- One of three equal loops of a 5.8 GHz video antenna on a small aircraft. The wavelength is 51.7 mm, and each loop should be one wavelength long.
- The loops stand 120° apart round an upright coax and lean at 45°.
- Coax: screen 3.6 mm across, centre pin 0.9 mm across.
- Each loop starts on the screen and ends on the pin, 2.9 mm higher; both ends are soldered.
- A plastic dome covers them, with 15 mm of free radius about the pin up to 6 mm above the loops' lower legs. From there it narrows to 12 mm at 12 mm above them, and its ceiling is 14 mm above them.
- The loops must keep their shape while they are soldered by hand.
- 9,000 a year.

Loop length sets the tuning, so I start from 51.7 mm. Two legs of about a quarter wave run out from the coax, and an arc of 13 mm radius joins them. Along the wire's centreline the legs, bends and arc add up to 51.5 mm.

The material is 0.8 mm copper wire, which conducts and solders well and is stiff enough to stand by itself. It is bent flat on a wire former in three bends: a corner of 1.2 mm radius, the long arc, and a second corner. A flat loop is easy to check against a drawing, and the 45° lean is given when it is soldered.

The lower leg is offset so that it lies against the screen, and the upper leg stops short at the surface of the pin. The wire reaches 13.4 mm from the pin, inside the 15 mm allowed. That is 2.2 mm above the lower leg; from there the loop leans inward, and its top, 11.8 mm above that leg, reaches only 9.6 mm from the pin, so it clears the dome's narrower part and its ceiling too.

The model, in FreeCAD:

```python
"""Antenna lobe."""

import math
import FreeCAD as App
import Part
from FreeCAD import Vector

COAX_D = 3.6
PIN_D = 0.9
LOBE_R = 13
LOBE_WIRE = 0.8
LOBE_BEND = 1.2
LOBE_OPEN = 105
LOBE_TILT = 45
LOBE_DROP = (COAX_D + LOBE_WIRE) / 2  # the lower leg lies against the coax's screen


def sin(angle):
    return math.sin(math.radians(angle))


def cos(angle):
    return math.cos(math.radians(angle))


def lobe_path():
    """Start (x, y), first leg, three bends (angle, radius) and last leg of the flat loop; the coax's pin is at the origin."""
    drop, reach = LOBE_DROP / sin(LOBE_TILT), LOBE_R - LOBE_BEND
    before, after = (math.degrees(math.asin(offset / reach)) for offset in (drop - LOBE_BEND, LOBE_BEND))
    rise = math.asin(sin(LOBE_OPEN) * sin(LOBE_TILT))
    stop = (PIN_D + LOBE_WIRE * math.sin(rise)) / 2 / math.cos(rise)
    bends = ((90 - before, LOBE_BEND), (LOBE_OPEN + before - after, LOBE_R), (90 + after, LOBE_BEND))
    return (-LOBE_WIRE, -drop), reach * cos(before) + LOBE_WIRE, bends, reach * cos(after) - stop


start, first, bends, last = lobe_path()
start = Vector(start[0], start[1], 0)
point, heading = start + Vector(first, 0, 0), 0
run = [Part.LineSegment(start, point).toShape()]
for angle, radius in bends:
    centre = point + Vector(-sin(heading), cos(heading), 0) * radius
    half, heading = heading + angle / 2, heading + angle
    middle = centre + Vector(sin(half), -cos(half), 0) * radius
    end = centre + Vector(sin(heading), -cos(heading), 0) * radius
    run.append(Part.Arc(point, middle, end).toShape())
    point = end
run.append(Part.LineSegment(point, point + Vector(cos(heading), sin(heading), 0) * last).toShape())

profile = Part.Wire([Part.makeCircle(LOBE_WIRE / 2, start, Vector(1, 0, 0))])
lobe = Part.Wire(run).makePipeShell([profile], True, False)

result = lobe
Part.show(result)
```
